Under the spray tank of a drone hang two pumps, a flowmeter, a junction box and the filter. They need one carrier that comes out with the tank. Origin is the filter's axis; x across, y aft.

- Tank floor: M4 threads at (±46, -48) and (±28, 48), with flanges that hold the carrier 3 mm off the floor.
- Pumps: M4 at (±66, -6) and (±66, 46); bodies 52 mm in diameter.
- Flowmeter: M4 at (±51, -80). Junction box: M4 at (±22, 82).
- Filter head, already in the tank: a 46 mm flange to be held up, below it a 36 mm hexagon, 4 mm high. Lower down, an arm 16 mm wide runs 31 mm aft and ends in a crosspiece with ports at x = ±14. The carrier is fitted over all this from below.
- Level probe at (0, -46): 30 mm flange to be held up, 18 mm tail.

Users unscrew the filter bowl by hand. The units weigh about 1.2 kg, and shocks reach 3 g. 1,000 a year.

All the units hang from one level, so a flat plate is enough. I laser-cut it from 2 mm 5052-H32 and anodise it against the chemicals; there is nothing to bend and no tool to pay for. At 3 g the units pull with 1.2 x 9.81 x 3 = 35 N, about 9 N on each tank screw.

The plate is 192 x 206 mm with 20 mm corners, which covers the pumps to their outer sides.

The opening for the filter does two jobs. Its hexagon, 36.5 mm across flats, takes the torque when the bowl is unscrewed, so the head doesn't turn in the tank's rubber seal. A T-shaped slot, 1 mm wider all round than the filter's arm, runs on from it, so that the plate passes over the head from below. The 46 mm flange can't follow and stays held up.

The probe gets a 24 mm hole, which clears its tail and holds its 30 mm flange.

The model, in CadQuery:

```python
"""Pump plate. Here the filter's axis stands at y = -70, so every y is 70 less than in the brief; z = 0 is the underside."""

import math

import cadquery as cq

SHEET_T = 2
OUTLET_Y = -70
GAUGE_Y = -116
GAUGE_D = 12
WELL_NUT_AT = ((46, -118), (28, -22))
OUTLET_PORT = (14, 31)
MANIFOLD = 16
OUTLET_HEX = 36
OUTLET_HEX_PLAY = 0.5
PLATE_X = 96
PLATE_Y = (-172, 34)
PUMP_AT = (66, -50)
PUMP_SCREW = 26
METER_Y = -150
METER = (130, 36, 34)
HUB_Y = 12
JUNCTION = (64, 36, 20)
CLEAR = {3: 3.4, 4: 4.5, 5: 5.5, 6: 6.6, 8: 8.5}
SIDES = (1, -1)


def manifold_cutter(grow=0):
    (x, y), width = OUTLET_PORT, MANIFOLD + 2 * grow
    stem = cq.Workplane("XY").center(0, y / 2).rect(width, y).extrude(SHEET_T)
    head = cq.Workplane("XY").center(0, y).slot2D(2 * x + width, width).extrude(SHEET_T)
    return stem.union(head)


def pump_plate():
    small = [(s * x, y) for x, y in WELL_NUT_AT for s in SIDES] + [(s * PUMP_AT[0], PUMP_AT[1] + k * PUMP_SCREW) for s in SIDES for k in SIDES]
    small += [(s * (METER[0] / 2 - 14), METER_Y) for s in SIDES] + [(s * (JUNCTION[0] / 2 - 10), HUB_Y) for s in SIDES]
    corner = (OUTLET_HEX + OUTLET_HEX_PLAY) / 2 / math.cos(math.pi / 6)
    outlet_hex = [(corner * math.cos(k * math.pi / 3), OUTLET_Y + corner * math.sin(k * math.pi / 3)) for k in range(6)]
    return (
        cq.Workplane("XY")
        .center(0, sum(PLATE_Y) / 2)
        .rect(2 * PLATE_X, PLATE_Y[1] - PLATE_Y[0])
        .extrude(SHEET_T)
        .edges("|Z")
        .fillet(20)
        .faces(">Z")
        .workplane(origin=(0, 0, SHEET_T))
        .pushPoints(small)
        .hole(CLEAR[4])
        .pushPoints([(0, GAUGE_Y)])
        .hole(GAUGE_D + 12)
        .polyline(outlet_hex)
        .close()
        .cutThruAll()
        .cut(manifold_cutter(1).translate((0, OUTLET_Y, 0)))
    )


result = pump_plate()
```
